- Hangs under a robot's turning deck and strikes the stop lever at each end of the waist's travel.
- Datum: the flat floor of a pocket in the deck's underside, 334 mm from the waist axis. The pocket is 56.1 mm wide along the travel, 88 mm long radially and 13 mm deep.
- Two Ø17.5 holes come down through the 40 mm iron deck into the pocket, 16 mm either side of its centre on the radial line.
- Lever: 60 mm wide, 50 mm thick radially, pivoted 280 mm below the datum, its top 260 mm above the pivot. It rests leaning 14° either way, and reaches 32° as its buffer is crushed.
- Worst load: about 160 kN along the travel, 57 mm below the datum, from either side.
- Fixed parts begin 100 mm below the datum.
- Water spray; 300 a year.

At 32° the lever's highest corner drops to 260 cos 32° + 30 sin 32° = 236 mm above its pivot, or 44 mm below the datum. A dog 70 mm long still overlaps it by 26 mm and stays above the fixed parts.

The block is 56 mm wide to fill the pocket, whose walls take the shear. Two M16 threads, 28 mm deep, line up with the deck's holes. Their screws also resist tipping: 160 × 44 / 28 = 251 kN, or 126 kN each. That is 800 MPa on 157 mm², barely under the 830 MPa proof stress of class 10.9, so they should be class 12.9.

Below the pocket the flanks lean in at 14° to a 30 mm tip, so they bear flat on the lever as it lands on its buffer. The dog is 66 mm thick, wider than the lever.

Bending at the pocket's mouth is 160,000 × 44 / (66 × 56² / 6) = 204 MPa. Hardened and tempered 42CrMo4 carries that well below yield. The section is constant, so it is milled on end from stock in that state, then drilled.

CAD program (CadQuery, mm):

```python
"""Waist dog."""

import math
import cadquery as cq

PITCH = {3: 0.5, 4: 0.7, 5: 0.8, 6: 1, 8: 1.25, 10: 1.5, 12: 1.75, 16: 2, 20: 2.5, 24: 3}
TAP_RUN_OUT = 3  # pitches of drilled hole under a blind thread
LEVER_TIP = 14
DOG_W = 56
DOG_T = 66
DOG_H = 70
DOG_TIP = 30
DOG_SCREWS = [(0, -16), (0, 16)]
DOG_SCREW_D = 16
DOG_SCREW_DEPTH = 28

shoulder = (DOG_W - DOG_TIP) / 2 / math.tan(math.radians(LEVER_TIP)) - DOG_H
half = [(DOG_TIP / 2, -DOG_H), (DOG_W / 2, shoulder), (DOG_W / 2, 0)]

dog = (
    cq.Workplane("XZ")
    .polyline(half + [(-x, z) for x, z in half[::-1]])
    .close()
    .extrude(DOG_T / 2, both=True)
)
dog = dog.edges("|Y").edges("<Z").fillet(3)
dog = dog.edges("|Y").edges(">Z").fillet(1)

# A thread has its tap drill's run-out under it.
pitch = PITCH[DOG_SCREW_D]
dog = (
    dog.faces(">Z")
    .workplane(origin=(0, 0, 0))
    .pushPoints(DOG_SCREWS)
    .cboreHole(DOG_SCREW_D - pitch, DOG_SCREW_D, DOG_SCREW_DEPTH, DOG_SCREW_DEPTH + TAP_RUN_OUT * pitch)
)

result = dog
```
